When a toy launcher stops with its spring half cocked, something must keep the gear train from running back. A six-tooth ratchet, 5 mm in outer and 3.7 mm in root radius, turns on an axis 7.5 mm behind and 6.5 mm below a fixed post of 2.8 mm, which is the datum, and tries to turn back with 0.0094 N m, its upper teeth moving toward the post. A coil spring, 3 mm across with 0.25 mm wire, presses down with 0.7 N from 5.5 mm behind and 1.5 mm above the post; the room along the post is 2.9 mm, and 100,000 a year are wanted.

The load is small: 9.4 N mm at a tooth radius of about 4.4 mm is 2.1 N. A moulded acetal arm 2.3 mm thick carries it, slides quietly over the teeth and needs no grease on its post.

The tip reaches to directly above the ratchet's axis, at a radius of 3.75 mm, so it drops almost to the root. There the tooth pushes the arm toward the post, along a line roughly 2 mm below the pivot. That push turns the tip further into the tooth, so the light spring only has to bring it down, not hold the load.

The hub has a 3 mm bore, 0.2 mm over the post, with 1.2 mm of wall. A square spigot of 1.6 mm on the arm's back stands inside the spring and centres it. The outline is plain, so the mould parts at mid-thickness without slides.

CAD program (build123d, mm):

```python
"""Pawl. Built about its pivot, x forward, y up and z along the post; the spigot on its back centres the spring."""

from build123d import *

PAWL_OFFSET = (7.5, 6.5)


def level(z):
    """Side view (x, y), built along z."""
    return Plane.XY.offset(z)


def block(x0, x1, y0, y1, z0, z1):
    return Solid.make_box(x1 - x0, y1 - y0, z1 - z0, Plane((x0, y0, z0)))


tip = (-PAWL_OFFSET[0], 3.75 - PAWL_OFFSET[1])
with BuildPart() as pawl:
    with BuildSketch(level(-1.05)):
        Circle(2.7)
        Polygon(tip, (tip[0] + 0.9, tip[1] + 0.1), (-4, -1.2), (0, -2), (0, 1.5), (tip[0], 1.5), align=None)
        Circle(1.5, mode=Mode.SUBTRACT)
    extrude(amount=2.3)
    add(block(-6.3, -4.7, 1.4, 3.2, -0.8, 0.8))

result = pawl.part
```
